At both ends of a servo motor's stator the coils have to turn round the teeth without touching iron or slipping off. One design should serve both ends, 6,000 a year.

The stack's face has twelve teeth, 3.6 mm wide, between slots that reach 22 mm from the axis. Four holes of 1.6 mm sit on a 45.6 mm circle, in line with teeth. Folded film liners stand 2.25 mm out of every slot, and the wire must not crush their ends. A needle winds 60 turns on each tooth, between 15.5 and 21.1 mm from the axis, building up 2.3 mm. The housing round it has a 49 mm bore at the tighter end, where the spout for the power leads reaches in to 24 mm from the axis, the rotor's end plates are 26 mm across, and there are 5.2 mm from the stack to the next part. The winding runs at 230 V and about 90 °C.

Twelve identical supports on one ring is moulder's work. I choose PBT with 30% glass, grade V0: it keeps its shape at 90 °C and doesn't feed a flame. The tool parts at the face that lies on the stack. Without draft the upright faces, up to 4.9 mm deep, would drag in the tool. So they all have 0.5°, taken off the plastic away from the parting face; that costs 0.04 mm a side at the highest point and leaves the saddles' feet at full width.

Each tooth gets a saddle 2.5 mm high, 0.25 above the liners' ends, so the wire rests on plastic and not on film. It is 3.5 mm wide at the foot, to slip between two liners, with its top edges rounded 0.4 for the wire. Cheeks 0.9 mm thick at the foot and 0.81 at the top stand at both ends of the saddle, 2.4 mm higher, and keep the turns on it. At 4.9 mm in all, they stay inside the 5.2.

The ring is 47.6 mm outside and 1.2 thick, and stays behind the slots. Four pegs, 1.3 mm at the root, have 0.15 mm of play all round there, which takes up shrinkage; the saddles do the centring.

The part in FreeCAD (millimetres):

```python
"""End insulator."""

import math
import FreeCAD as App
import Part
from FreeCAD import Vector

SLOTS = 12
TOOTH_W = 3.6
SLOT_TO = 22
PEG_CIRCLE = 45.6
PEG_D = 1.3
PEG_H = 1.5
LINER_T = 0.25
LINER_OUT = 2.25
LINER_PLAY = 0.1
INSULATOR_D, INSULATOR_T, SADDLE_R, CHEEK_H, CHEEK_T = 47.6, 1.2, 0.4, 2.4, 0.9
COIL_FROM = 15.5
COIL_TO = 21.1
SADDLE_H = LINER_OUT + LINER_T
DRAFT = 0.5  # degrees, both ways from the parting face at z = 0
LEAN = math.tan(math.radians(DRAFT))


def polar(r, angle, z=0):
    return Vector(r * math.cos(math.radians(angle)), r * math.sin(math.radians(angle)), z)


def circle_of(r, count, z=0):
    return [polar(r, 360 * k / count, z) for k in range(count)]


PEG_PLACES = circle_of(PEG_CIRCLE / 2, 4, -PEG_H)


def drafted_box(start, end, width, height):
    """A box along x that stands on the parting face, with draft on its four sides."""
    off = height * LEAN
    # a wedge narrows along y, so it is turned to stand up along z
    wedge = Part.makeWedge(start, 0, -width / 2, -width / 2 + off, start + off,
                           end, height, width / 2, width / 2 - off, end - off)
    return wedge.rotated(Vector(0, 0, 0), Vector(1, 0, 0), 90)


def insulator_tooth():
    """The saddle over one tooth's end, between the ends of two liners, with the two cheeks that keep the coil on it."""
    inner, outer, width = COIL_FROM - 0.05, COIL_TO + 0.05, TOOTH_W - LINER_PLAY
    saddle = drafted_box(inner - CHEEK_T / 2, outer + CHEEK_T / 2, width, SADDLE_H)  # its ends lie inside the cheeks
    long_top_edges = [e for e in saddle.Edges
                      if abs(e.CenterOfMass.z - SADDLE_H) < 0.01 and abs(e.CenterOfMass.y) > width / 4]
    saddle = saddle.makeFillet(SADDLE_R, long_top_edges)
    return saddle.multiFuse([
        drafted_box(inner - CHEEK_T, inner, width, SADDLE_H + CHEEK_H),
        drafted_box(outer, outer + CHEEK_T, width, SADDLE_H + CHEEK_H),
        drafted_box(outer, PEG_CIRCLE / 2 + 0.3, width, INSULATOR_T),
    ]).removeSplitter()


insulator = Part.makeCone(INSULATOR_D / 2, INSULATOR_D / 2 - INSULATOR_T * LEAN, INSULATOR_T)

profiles = []
for z in (0, INSULATOR_T):
    to_flat = SLOT_TO + LINER_PLAY + z * LEAN
    corners = circle_of(to_flat / math.cos(math.pi / SLOTS), SLOTS, z)
    profiles.append(Part.makePolygon(corners + corners[:1]))
insulator = insulator.cut(Part.makeLoft(profiles, True, True))

tooth = insulator_tooth()
teeth = [tooth.rotated(Vector(0, 0, 0), Vector(0, 0, 1), 360 * k / SLOTS) for k in range(SLOTS)]
insulator = insulator.multiFuse(teeth).removeSplitter()

pegs = [Part.makeCone(PEG_D / 2 - PEG_H * LEAN, PEG_D / 2, PEG_H, place) for place in PEG_PLACES]
insulator = insulator.multiFuse(pegs).removeSplitter()

result = insulator
Part.show(result)
```
